The thumb presses this button for every stroke of a pipette, with up to 35 N, and the fingers turn it to set the volume with 12 N mm. It goes on last, for good, on a Ø2.95 steel rod; from the rod's top end, a flat 0.9 mm from the axis runs 7.5 mm down, and a groove 0.25 deep lies between 2 and 3 mm. The button travels up to 16.1 mm down into a lock: a wing with a Ø12 bore, whose top lies 15 mm below the raised rod's end, a Ø9.3 bore from 18.5 down, and a screw whose face lies 24.5 below. A coloured cap, Ø13.3 with a barb of Ø13.55, is pressed into its top. It is wiped with alcohol. 50,000 a year.

A slim stem has to dive into the lock while the top stays wide enough for a thumb, so the button is trumpet-shaped. It is moulded in acetal, which is tough enough for the press fit and stands alcohol.

The stem ends 7.7 mm below the rod's top, so 0.7 mm remains above the screw's face at the deepest stroke. It is about Ø7.7 where it enters the Ø9.3 bore. The rim is about Ø20, so 12 N mm takes 1.2 N at the fingertips; twelve shallow notches, 0.4 mm deep, give them a hold.

The rod's hole is a hexagon, 2.75 mm across flats. Its flats yield on the Ø2.95 rod and close into the groove, and a flat inside passes the torque. The rod's end bears on a 1.7 mm floor, so the thumb's force doesn't load the press fit. Above, the head is hollowed to keep the walls even, and a Ø13.3 seat, 2 mm deep, takes the cap.

CAD program (OpenSCAD, mm):

```openscad
// Plunger button, upright: z = 0 is the stem's lower end, 7.7 mm below the rod's top.
// PLUNGER_TOP and BUTTON_Z are heights in the whole pipette; only their difference counts here.

$fn = 96;
eps = 0.01;

CRUSH = 0.2;  // a pin is this much wider than its hexagonal hole, whose flats yield and close into its groove
PLUG_BORE = 3;
ROD_D = PLUG_BORE - 0.05;
FLAT_X = 0.9;
FLAT_L = 7.5;
PLUNGER_TOP = 237;
BUTTON_Z = 229.3;
NOTCHES = 12;
BUTTON_STEM = [[3.45, 0.4], [3.7, 3.7], [4.2, 7], [5.25, 10.2], [6.4, 12.6], [8.2, 14.5]];
BUTTON_RIM = [[9.4, 14.7], [10.1, 16.2], [9.3, 18.2], [7.2, 19.3]];
BUTTON_HOLLOW = [[5.8, 17.3], [5.4, 14.6], [3.3, 11], [2.6, 9.4], [0, 9.4]];
CAP_D = 13.3;
SPLINE_STEPS = 12;

seat = BUTTON_HOLLOW[0][1];
top = BUTTON_RIM[3][1];
depth = PLUNGER_TOP - BUTTON_Z;

// Length along the chords up to point i.
function chord(p, i) = i == 0 ? 0 : chord(p, i - 1) + norm(p[i] - p[i - 1]);

// Divided difference of points i to j, in steps of s (1 or -1).
function divided(p, t, i, j, s) =
    i == j ? p[i]
           : (divided(p, t, i + s, j, s) - divided(p, t, i, j - s, s)) / (t[j] - t[i]);

// Slope at end point i of the cubic through it and the next three points.
function end_slope(p, t, i, s) =
    divided(p, t, i, i + s, s)
    + (t[i] - t[i + s]) * divided(p, t, i, i + 2 * s, s)
    + (t[i] - t[i + s]) * (t[i] - t[i + 2 * s]) * divided(p, t, i, i + 3 * s, s);

// Slopes that make the curvature continuous, by repeated relaxation.
function slopes(p, t, m, n = 50) =
    n == 0 ? m : slopes(p, t, [
        for (i = [0 : len(p) - 1])
            i == 0 || i == len(p) - 1 ? m[i] :
            let (a = t[i] - t[i - 1], b = t[i + 1] - t[i])
            (3 * (b / a * (p[i] - p[i - 1]) + a / b * (p[i + 1] - p[i]))
                - b * m[i - 1] - a * m[i + 1]) / (2 * (a + b))
    ], n - 1);

// Smooth cubic curve through at least four points.
function spline(p) =
    let (
        last = len(p) - 1,
        t = [for (i = [0 : last]) chord(p, i)],
        m = slopes(p, t, [
            for (i = [0 : last])
                i == 0 ? end_slope(p, t, 0, 1) :
                i == last ? end_slope(p, t, last, -1) : [0, 0]
        ])
    )
    [
        for (i = [0 : last - 1], k = [0 : SPLINE_STEPS - 1])
            let (u = k / SPLINE_STEPS, v = 1 - u, h = t[i + 1] - t[i])
            p[i] * (1 + 2 * u) * v * v + p[i + 1] * u * u * (3 - 2 * u)
                + h * u * v * (m[i] * v - m[i + 1] * u),
        p[last]
    ];

// Hexagonal hole for a pin of diameter d, upward from z.
module crush_hole(d, z, depth) {
    translate([0, 0, z - eps])
        rotate(30)
            cylinder(r = (d - CRUSH) / 2 / cos(30), h = depth + eps, $fn = 6);
}

module button() {
    difference() {
        rotate_extrude()
            polygon(concat(
                [[0, 0], [3.1, 0]],
                spline(BUTTON_STEM),
                spline(BUTTON_RIM),
                [[CAP_D / 2, top], [CAP_D / 2, seat]],
                BUTTON_HOLLOW
            ));
        for (i = [0 : NOTCHES - 1])
            rotate(180 / NOTCHES + i * 360 / NOTCHES)
                translate([BUTTON_RIM[1][0] + 0.6, 0, BUTTON_STEM[5][1]])
                    cylinder(r = 1, h = 5);
        crush_hole(ROD_D, 0, depth);
    }
    translate([FLAT_X, -ROD_D / 2, depth - FLAT_L + 0.5])
        cube([1, ROD_D, FLAT_L - 0.5 + eps]);
}

button();
```
